A small drone's rotor is driven 5 : 1 through a right angle, and this is the driven gear. The datum is the point where the rotor's vertical axis meets the pinion's.

The nylon pinion has 10 straight bevel teeth, module 0.3, 25° pressure angle, profile shift +0.25 and 1.5 mm face width. Its face ends 7.5 mm from the datum, where the module is measured, but the teeth run on to the pinion's hub at 7.9 mm. The rotor shaft has a knurled seat of 1.7 mm diameter that ends 4.3 mm below the datum. A bronze bush's flange, 4.5 mm across, faces down at 0.6 mm below it, and rotor thrust of 0.47 N pushes the gear up against that flange. The gear turns in a round room of 15.9 mm diameter with its floor 4.7 mm below the datum.

Peak torque is 4.6 N mm and speed about 8,400 rpm, without lubrication after assembly. Four per aircraft make 800,000 a year.

Five to one on a 10-tooth pinion means 50 teeth and a pitch diameter of 15 mm. At the middle of the face, 4.6 N mm / 6.75 mm puts only 0.7 N on the teeth, so plastic will do. Acetal runs well dry against nylon and bronze, and injection moulding forms the teeth at no extra cost for each.

The teeth face upward on a shallow cone and draw straight out of the mould. The gate sits at the back of the rim, clear of them.

The hub is 4 mm across and 3.7 mm long, to hold the wheel square on its thin shaft. Its bore is 0.06 mm under the seat for a press fit, with a short lead-in at the top. The hub's top face is also the thrust face against the bush. The web is 0.9 mm thick and has five 2.2 mm holes.

CAD program (build123d, mm):

```python
"""Crown wheel. Straight bevel wheel; Z is the rotor's axis, upward, and the brief's datum lies at z = 6.5. The pinion is on -X, where the wheel has a gap between two teeth."""

import math
from build123d import *

DRAFT = 1.0
TUBE_Z = (6.4, 13.7)
MOTOR_Z = 6.5
MODULE, PINION_TEETH, WHEEL_TEETH, PRESSURE, FACE = 0.3, 10, 50, 25, 1.5
SHIFT, BACKLASH, PINION_ADDENDUM, WHEEL_ADDENDUM, TIP_CLEAR = 0.25, 0.1, 0.33, 0.24, 0.1  # contact ratio 1.35, and 1.13 with the rotor down
RATIO = WHEEL_TEETH / PINION_TEETH
PITCH_R = MODULE * WHEEL_TEETH / 2
BUSH_T = 0.5
OIL_FILM = 0.02
WHEEL_WEB, WHEEL_HUB = (3.6, 4.5), (4, 2.2, TUBE_Z[0] - BUSH_T - OIL_FILM)
SEAT_D = 1.7


def tan(degrees):
    return math.tan(math.radians(degrees))


def post(x, y, z0, z1, d, lean=DRAFT):
    """A round boss or cored hole, d across at z0, that narrows toward z1."""
    seat, length = Plane((x, y, z0), x_dir=(0.6, 0.8, 0), z_dir=(0, 0, z1 - z0)), abs(z1 - z0)
    return Solid.make_cone(d / 2, d / 2 - length * tan(lean), length, seat) if lean else Solid.make_cylinder(d / 2, length, seat)


cone, reach = math.atan2(PINION_TEETH, WHEEL_TEETH), math.hypot(PITCH_R, PITCH_R / RATIO)
half = (MODULE * (math.pi / 2 - 2 * SHIFT * tan(PRESSURE)) - BACKLASH * 2 / 3) / 2
root, inner = PINION_ADDENDUM + TIP_CLEAR, 1 - FACE / reach

def on_cone(size, up, side=0):
    return Vector(size * (reach * math.cos(cone) + up * math.sin(cone)), size * side, MOTOR_Z + size * (up * math.cos(cone) - reach * math.sin(cone)))

def section(size):
    flank = [(up, half - up * tan(PRESSURE)) for up in (-root - 0.1, WHEEL_ADDENDUM)]
    return Wire.make_polygon([on_cone(size, up, side) for up, side in flank] + [on_cone(size, up, -side) for up, side in reversed(flank)])

hub_d, hub_low, hub_top = WHEEL_HUB
rim_out, rim_in = on_cone(1.05, -root), on_cone(inner - 0.015, -root)
with BuildPart() as wheel:
    with BuildSketch(Plane.XZ):
        Polygon((SEAT_D / 2 - 0.03, hub_low), (hub_d / 2 - 0.1, hub_low), (hub_d / 2, WHEEL_WEB[0]), (rim_out.X, WHEEL_WEB[0]), (rim_out.X, rim_out.Z),
                (rim_in.X, rim_in.Z), (rim_in.X - 0.3, WHEEL_WEB[1]), (hub_d / 2, WHEEL_WEB[1]), (hub_d / 2 - 0.1, hub_top),
                (SEAT_D / 2 + 0.02, hub_top), (SEAT_D / 2 - 0.03, hub_top - 0.3), align=None)
    revolve(axis=Axis.Z)
    with PolarLocations(0, WHEEL_TEETH, 180 / WHEEL_TEETH):
        add(Solid.make_loft([section(inner), section(1.03)], ruled=True))
    add(post(0, 0, hub_low - 1, MOTOR_Z, 2 * PITCH_R + 0.25), mode=Mode.INTERSECT)
    with PolarLocations(3.8, 5):
        Hole(1.1)

result = wheel.part
```
